When a hoe snags, the foot of the robot's tool carriage is pulled backwards at its middle, while the guides hold it only at the sides. Stiffen the carriage plate there.

Datum: the plate's rear face, its lower edge and the centreline. The plate is 8 mm steel. Two upright cheeks, 6 mm thick, bring the pull down. Their outer faces are 31 mm from the centreline, and their feet end 25 mm behind the plate, 18 mm above its lower edge. Guide screws sit 147 mm to each side, 13 mm up, with 12 mm washers and nuts that need a spanner.

The cheeks pull back with 2.2 kN together at a 1,000 N snag. Soil and stones fly about below, and a trailer's drawbar passes underneath when the carriage is down, so nothing may hang below the plate. One per robot, 50 a year.

Each half is a lever: 1.1 kN at the cheek, held at the guide screw. The bending falls steadily towards the screw, so the depth falls with it, from 31 mm beside the cheeks to 12 mm at the tips. In 12 mm plate that gives 1,100 x 116 / 1,922 = 66 MPa at the cheek and at most about 80 further out, without counting the carriage plate's help. S235 bears that with room for a harder snag.

It is laser-cut, so the taper costs nothing, and welded along the plate. The underside sits 6 mm above the plate's edge, which leaves a ledge for the weld and keeps it clear of the drawbar. Its top then meets the cheeks' feet at 18 mm.

The deep part reaches 6 mm beyond the feet, backwards and sideways, again for welds. The tips stop 130 mm out. The guide screws lie at the same height, and this leaves 11 mm to their washers.

The model, in CadQuery:

```python
"""Lower rib. z = 0 is its underside, 6 mm above the carriage plate's lower edge; y runs backwards from the plate's rear face."""

import cadquery as cq

BAR_T = 12
WELD_ROOM = 6
FORK_T = 6
ARM_W = 50
JAW_HALF = ARM_W / 2 + FORK_T + WELD_ROOM
RIB_HALF = 130
RIB_END = 12
GUSSET_FOOT = 25

rib = (
    cq.Workplane("XY")
    .polyline([
        (RIB_HALF, 0),
        (RIB_HALF, RIB_END),
        (JAW_HALF, GUSSET_FOOT + WELD_ROOM),
        (-JAW_HALF, GUSSET_FOOT + WELD_ROOM),
        (-RIB_HALF, RIB_END),
        (-RIB_HALF, 0),
    ])
    .close()
    .extrude(BAR_T)
    .edges("|Z and (<X or >X) and (not <Y)")
    .fillet(4)
    .edges("|Z and >Y")
    .fillet(10)
)

result = rib
```
